Design the travelling nut of a two-finger gripper. An M4 screw, turned by a small motor, moves it 10.4 mm along the screw's axis. It pulls two links, left and right, which close the fingers.

- Links: 4 mm thick, up to 4.2 mm, with eyes of 3.6 mm radius. Each turns on an M2.5 pin 9 mm from the screw's axis. The pins stand upright, square to the screw.
- The links must also keep the part from turning with the screw.
- At the end of the opening stroke its front meets an 8 mm washer on the screw.
- The finger parts leave 12.7 mm on either side of the axis.

A later version has four fingers, so allow for links above and below as well. A stalled motor pulls 200 N along the screw. On the widest objects, 76 mm, each link then stands at 74.6° to the screw and pulls 380 N, mostly sideways. The thread must last through years of lessons. 2,000 a year.

Crossed forks in two planes can't be cut from sheet, and machining them would be slow, so this is a moulding in PA6 with 30% glass fibre, which is strong enough for thin fork walls. Nylon threads would wear under 200 N, so a brass hexagon nut, 6 mm across flats and 6 mm long, is moulded in. Its flats stop it turning, and plastic closes over both its ends.

Four arms reach 12.5 mm from the axis, just inside the 12.7 mm allowed. Each has a 4.4 mm slot for the link. The slot's floor is 5.1 mm from the axis, which clears the link's eye by 0.3 mm. The fork walls are 1.6 mm thick, and a 380 N pull bears on them with 380 / (2 × 1.6 × 2.5) = 48 MPa. That is too much for plain PA6, which yields at about 45 MPa once it has taken up moisture: the pin holes would stretch, as the screw keeps up the pull after the motor stops. Hence the glass fibre, with which PA6 withstands about 100 MPa when moist, twice the load.

The body is 8 mm long, with a round nose 1.5 mm high that meets the washer. Draft of 0.6° runs both ways from the middle, where the mould parts. The pin holes cross the direction of opening, so they are drilled in a jig, which saves slides in the mould. The drill is carbide, as glass fibre soon blunts a steel one.

The part in CadQuery (millimetres):

```python
"""Carrier, moulded in PA6 with 30% glass fibre."""

from math import cos, pi

import cadquery as cq

DRAFT = 0.6  # on the carrier
PIN_DRILL = 2.6
CARRIER_L, CARRIER_W, CARRIER_ARM, FORK_GAP, CARRIER_PIN_Y = 8, 7.6, 12.5, 4.4, 9
CARRIER_NOSE, CARRIER_NOSE_D, CARRIER_BORE, FORK_FLOOR, CARRIER_R = 1.5, 7.4, 4.4, 5.1, 0.5
INSERT_AF, INSERT_L = 6, 6  # brass hexagon nut, moulded in


def insert_blank():
    return (
        cq.Workplane("XY")
        .workplane(offset=CARRIER_L / 2)
        .polygon(6, INSERT_AF / cos(pi / 6))
        .extrude(-INSERT_L)
    )


def carrier_moulding():
    """Four forks round a hub that shuts the nut in on all sides; the screw's axis is z."""
    nut = insert_blank()
    inner = cq.selectors.BoxSelector(
        (-CARRIER_PIN_Y, -CARRIER_PIN_Y, -1), (CARRIER_PIN_Y, CARRIER_PIN_Y, 1)
    )
    cross = (
        cq.Sketch()
        .rect(2 * CARRIER_ARM, CARRIER_W)
        .rect(CARRIER_W, 2 * CARRIER_ARM)
        .parray(FORK_FLOOR + CARRIER_ARM / 2, 0, 360, 4)
        .rect(CARRIER_ARM, FORK_GAP, mode="s")
        .reset()
        .clean()
        .vertices(inner)
        .fillet(CARRIER_R)
        .reset()
    )
    nose = (
        cq.Workplane("XY")
        .workplane(offset=CARRIER_L / 2)
        .circle(CARRIER_NOSE_D / 2)
        .extrude(CARRIER_NOSE, taper=2 * DRAFT)
    )
    return (
        cq.Workplane("XY")
        .placeSketch(cross)
        .extrude(CARRIER_L / 2, taper=DRAFT)
        .mirror("XY", union=True)
        .union(nose)
        .faces(">Z")
        .workplane(origin=(0, 0, 0))
        .hole(CARRIER_BORE)
        .cut(nut)
    )


moulding = carrier_moulding()
part = moulding
for plane in ("XZ", "YZ"):
    pins = (
        cq.Workplane(plane)
        .pushPoints([(-CARRIER_PIN_Y, 0), (CARRIER_PIN_Y, 0)])
        .circle(PIN_DRILL / 2)
        .extrude((CARRIER_W + 1) / 2, both=True)
    )
    part = part.cut(pins)

result = part
```
